Each front corner of a floor robot has a sweeping brush on an upright spindle, driven through a flat gearbox. This is the gearbox's lower half. Distances are from the spindle's axis toward the motor, heights from a level G, 18.5 mm above the floor.

- Gears between 2.2 and 13 mm above G: tip radius 14.9 mm on the spindle, 13.1 mm at 18.9 mm, 10.4 mm at 35.7 mm. The last two turn on upright 2 x 16 mm pins. The hub of the spindle's gear, 9.6 mm across, reaches down to 0.2 mm above G.
- The motor's pinion comes down at 48.95 mm through a screwed cover, which closes the case at 13.3 mm. Motor screw heads hang under the cover, up to 11 mm from the motor's axis.
- Spindle bush: 6 x 9 x 5 mm, below G.
- Chassis: a hole round the spindle, 13.2 mm across at the bottom and 13.35 mm at the top, in a pad 2.2 mm below G; two screw bosses for 2.9 mm screws, 1 mm above G, at 32.2 mm and 21.5 mm to each side. Its side wall passes 18.9 mm from the spindle's axis, on the side away from the motor, and ends 1 mm above G.
- Brush torque 0.12 N m at most; dust and hair around it.
- 120,000 a year.

The case keeps three gear axes in place and hair out. Loads are small: 0.12 N m on screws 43 mm apart is about 3 N at each. Moulded PC-ABS holds the centres well enough.

The tub has 1.8 mm walls. Its inner radius is 17 mm round the spindle, 2.1 mm clear of the largest gear, and 13.7 mm at the motor, which leaves room for the screw heads. Pins stand in 5 mm pads that end 0.2 mm under the gears.

Under the spindle, a boss about 13 mm across holds the bush and drops into the chassis's hole with about 0.2 mm to spare all round; the two screws hold the case in place. The case's floor is 2 mm thick and stays 0.2 mm above the chassis's pad, so the case rests on its ears alone. Its outer radius of 18.8 mm round the spindle leaves 0.1 mm to the chassis's side wall; should the mouldings touch there, the play of the screws in the ears lets the case give way by 0.15 mm.

The two ears are 2 mm thick, with 3.2 mm holes. Four bosses inside the rim take the cover's screws.

The model, in FreeCAD:

```python
"""Side gear case. Z = 0 is the level G; the spindle's axis is at x = 60.2, the motor's at x = 11.25."""

import math
import FreeCAD as App
import Part
from FreeCAD import Vector

SIDES = (1, -1)  # left, right
DRAFT = 0.6
INSIDE_R = 1
SEAT_Z = 19.5
SMALL_PILOT = 1.75
CLEAR = 3.2
SMALL_BOSS_D = 4.8
EAR_T = 2
MESHES = [(0.5, 13, 29), (0.5, 16, 40), (0.6, 14, 42), (0.7, 13, 41)]
SHAFTS = [sum(m * (a + b) / 2 for m, a, b in MESHES[:k]) for k in range(5)]  # axes of a longer gear train; the last three are this case's two pins and its spindle
REACH = SHAFTS[4]
SIDE_MOTOR_AT = SHAFTS[2] - MESHES[1][0] * (MESHES[0][1] + MESHES[1][2]) / 2
LOW = (2.2, 6.2)
CASE_T = 2
CASE_H = 13.3
CASE_R = (15.5, 18.8)
SIDE_SCREWS = [(u, s * v) for s in SIDES for u, v in ((31, 13.6), (50.5, 15.1))]
PIN_D = 2
PIN_Z = -0.6
BUSH = (6, 9, 5)
BUSH_BOSS_D = 13
SIDE_Z, SIDE_EAR = 18.5, (28, 21.5)


def tan(angle):
    return math.tan(math.radians(angle))


def box(x0, x1, y0, y1, z0, z1, r):
    """A box with its upright edges rounded."""
    (x0, x1), (y0, y1) = sorted((x0, x1)), sorted((y0, y1))
    solid = Part.makeBox(x1 - x0, y1 - y0, z1 - z0, Vector(x0, y0, z0))
    return solid.makeFillet(r, [e for e in solid.Edges if abs(e.Vertexes[0].Z - e.Vertexes[1].Z) > 0.001])


def rod(x, y, d, z0, z1):
    return Part.makeCylinder(d / 2, z1 - z0, Vector(x, y, z0))


def peg(x, y, d, z0, z1, draft=DRAFT):
    """A drafted boss or core pin that starts on z0 and is d across at z1."""
    height = abs(z1 - z0)
    return Part.makeCone(d / 2 + height * tan(draft), d / 2, height, Vector(x, y, z0), Vector(0, 0, z1 - z0))


def hull(a, ra, b, rb, z):
    """Two circles on the x axis, and their common tangents."""
    angle = math.pi / 2 + math.asin((rb - ra) / (b - a))

    def polar(x, r, way):
        return Vector(x + r * math.cos(angle), way * r * math.sin(angle), z)

    a0, a1 = polar(a, ra, 1), polar(a, ra, -1)
    b0, b1 = polar(b, rb, -1), polar(b, rb, 1)
    return Part.Wire([
        Part.Arc(a0, Vector(a - ra, 0, z), a1).toShape(),
        Part.LineSegment(a1, b0).toShape(),
        Part.Arc(b0, Vector(b + rb, 0, z), b1).toShape(),
        Part.LineSegment(b1, a0).toShape(),
    ])


def rise(a, ra, b, rb, z0, z1):
    """A hull raised from z0 up or down to z1, narrowing by its draft."""
    inset = abs(z1 - z0) * tan(DRAFT)
    return Part.makeLoft([hull(a, ra, b, rb, z0), hull(a, ra - inset, b, rb - inset, z1)], True, True)


def blunted(solid, z, r):
    """The solid with its edges at that height rounded."""
    return solid.makeFillet(r, [e for e in solid.Edges if abs(e.CenterOfMass.z - z) < 0.001])


def pilots(places, top, depth, d):
    """Pilot holes for thread-forming screws, each with a lead-in."""
    down = Vector(0, 0, -1)
    r = d / 2 + 0.03
    tools = []
    for x, y in places:
        tools.append(Part.makeCone(d / 2 + 0.4, r, 0.5, Vector(x, y, top), down))
        tools.append(Part.makeCone(r, r - depth * tan(0.52), depth - 0.5, Vector(x, y, top - 0.5), down))
    return tools


def press_seat(x, d, z0, z1, draft):
    """A press seat on the x axis that is entered at z0 from below, through a lead-in, and is d across at z1."""
    grip = 3.8
    r = d / 2 + grip * tan(draft)
    return [
        Part.makeCone(d / 2 + 0.3, r, z1 - grip - z0, Vector(x, 0, z0)),
        Part.makeCone(r, d / 2, grip, Vector(x, 0, z1 - grip)),
    ]


def gear_case(start, screws, pins):
    """The tub of a gearbox, with its pin seats, bush seat and screw bosses."""
    case = rise(start, CASE_R[0], REACH, CASE_R[1], -CASE_T, CASE_H)
    inside = rise(start, CASE_R[0] - 1.8, REACH, CASE_R[1] - 1.8, CASE_H, 0)
    case = case.cut(blunted(inside, 0, INSIDE_R))
    bosses = [peg(u, v, SMALL_BOSS_D, -1, CASE_H) for u, v in screws]
    bosses += [rod(u, 0, 5, -1, LOW[0] - 0.2) for u in pins]
    bosses.append(peg(REACH, 0, BUSH_BOSS_D - 0.1, -1, -BUSH[2]))
    case = case.multiFuse(bosses).removeSplitter()
    holes = pilots(screws, CASE_H, CASE_H - 0.5, SMALL_PILOT)
    holes += [rod(u, 0, PIN_D + 0.03, PIN_Z, CASE_H) for u in pins]
    holes += press_seat(REACH, BUSH[1] - 0.1, -BUSH[2], 0, DRAFT)
    for hole in holes:
        case = case.cut(hole)
    return case


u, v = SIDE_EAR
case = gear_case(SIDE_MOTOR_AT, SIDE_SCREWS, SHAFTS[2:4])
case = case.multiFuse([box(u - 4, u + 4, s * 15.6, s * (v + 3.8), SEAT_Z - SIDE_Z, SEAT_Z + EAR_T - SIDE_Z, 0.8) for s in SIDES])
for s in SIDES:
    case = case.cut(rod(u, s * v, CLEAR, 0, 5))

result = case.removeSplitter()
Part.show(result)
```
